- Hollow column between a water gate's pipe frame and its drive head. A nut travels up and down inside it.
- Datum: the flat seat under its foot, z upward.
- Foot: a size 16 taper socket (JIS K 6743), mouth at z = 17, with a pair of 2.3 mm cross holes, front to back, at z = 10.
- Top: an ASA socket 22.4 mm at its mouth (z = 131) and 22.05 at its floor (z = 149), with 2.3 mm cross holes, left to right, at z = 139.
- The nut's land is 16.85 mm across, with four flats, 14.6 mm across, that face the cross holes. It doesn't turn, and moves between z = 2 and 148. Up to z = 70 it needs guiding within 0.1 mm a side, against 87 N. Higher up, a bearing centres it, and it needs 0.3 mm a side free.
- Pull 290 N, push 470 N.
- Sun and rain, 0 to 50 °C. 3,000 a year.

Both sockets take 22 mm pipe, so the post is white PVC VP16, cemented at both ends, at the top with a cement for PVC to ASA. The two seats fix its length at 149 mm. Even 470 N over its thinnest ring, less the screw holes, is under 4 MPa. The nut's 87 N at z = 70 also bends the post, by 4.6 N m at the lower socket's mouth. That adds 7 MPa there and makes 10 in all, while PVC at 50 °C yields at some 30.

The bore does the guiding. VP16 is nominally 16 mm inside, which leaves stock to cut. The lower 75 mm is reamed to 17, or 0.075 mm a side on the land. Above that it is drilled to 17.5, or 0.325 a side, so the post doesn't fight the bearing that centres the nut there. A short taper joins the two bores, and a 0.5 mm lead at the foot helps the post over the nut in assembly.

Two pairs of 2.3 mm cross holes, at 10 and 139 mm and a quarter turn apart, match those in the sockets. Screws there clock the post while its cement sets. They stay in, and the nut passes them, so they are flat-ended and stop 7.9 mm from the axis, 0.6 clear of the nut's flats.

CAD program (CadQuery, mm):

```python
"""Post."""

import cadquery as cq

HEIGHT = 1500
PIPE_D = 22
TEE_ARM = 43
TEE_IN = 17  # a pipe is cemented so deep, just past where it wedges
PIPE_END = TEE_ARM - TEE_IN  # from the tee's middle
RISE = 180
POST_FREE, HEAD_H, ANTENNA_H = 144, 64, 165
STAKE_DEEP = HEIGHT - ANTENNA_H - HEAD_H - POST_FREE - RISE - 2 * TEE_ARM  # in the mud under the frame
BOTTOM_Z = STAKE_DEEP + TEE_ARM
CROSSBAR_Z = BOTTOM_Z + RISE
FRAME_TOP = CROSSBAR_Z + TEE_ARM
POST_Z = CROSSBAR_Z + PIPE_END
TEE_SCREW_DOWN = 7
POST_GUIDE, POST_GUIDE_L, POST_LEAD, POST_RELIEF = 17, 75, 0.5, 17.5  # the post is reamed for the land from its foot, and drilled clear above, where the bearing centres the nut
HEAD_Z = FRAME_TOP + POST_FREE
KEEL_H = 12
NECK_H = 18
NECK_SCREW_UP = 8
POST_L = HEAD_Z - KEEL_H - POST_Z
PILOT = 2.3


def turned(*profile):
    """A solid of revolution about z through (radius, z) corners."""
    return cq.Workplane("XZ").polyline(profile).close().revolve(360, (0, 0, 0), (0, 1, 0))


def cross_hole(d, z, length=60, turn=0):
    """A hole through the axis: along y, or turned from there."""
    hole = cq.Workplane("XZ").center(0, z).circle(d / 2).extrude(length / 2, both=True)
    return hole.rotate((0, 0, 0), (0, 0, 1), turn)


POST_HOLES = ((FRAME_TOP - TEE_SCREW_DOWN - POST_Z, 0), (POST_L - NECK_H + NECK_SCREW_UP, 90))  # height and turn, in the tee and in the head

guide, relief = POST_GUIDE / 2, POST_RELIEF / 2
post = (
    cq.Workplane("XY")
    .circle(PIPE_D / 2)
    .extrude(POST_L)
    .cut(turned((0, 0), (guide + POST_LEAD, 0), (guide, POST_LEAD), (guide, POST_GUIDE_L - 0.6 * (relief - guide)),
                (relief, POST_GUIDE_L), (relief, POST_L), (0, POST_L)))
)
for z, turn in POST_HOLES:
    post = post.cut(cross_hole(PILOT, z, turn=turn))

result = post
```
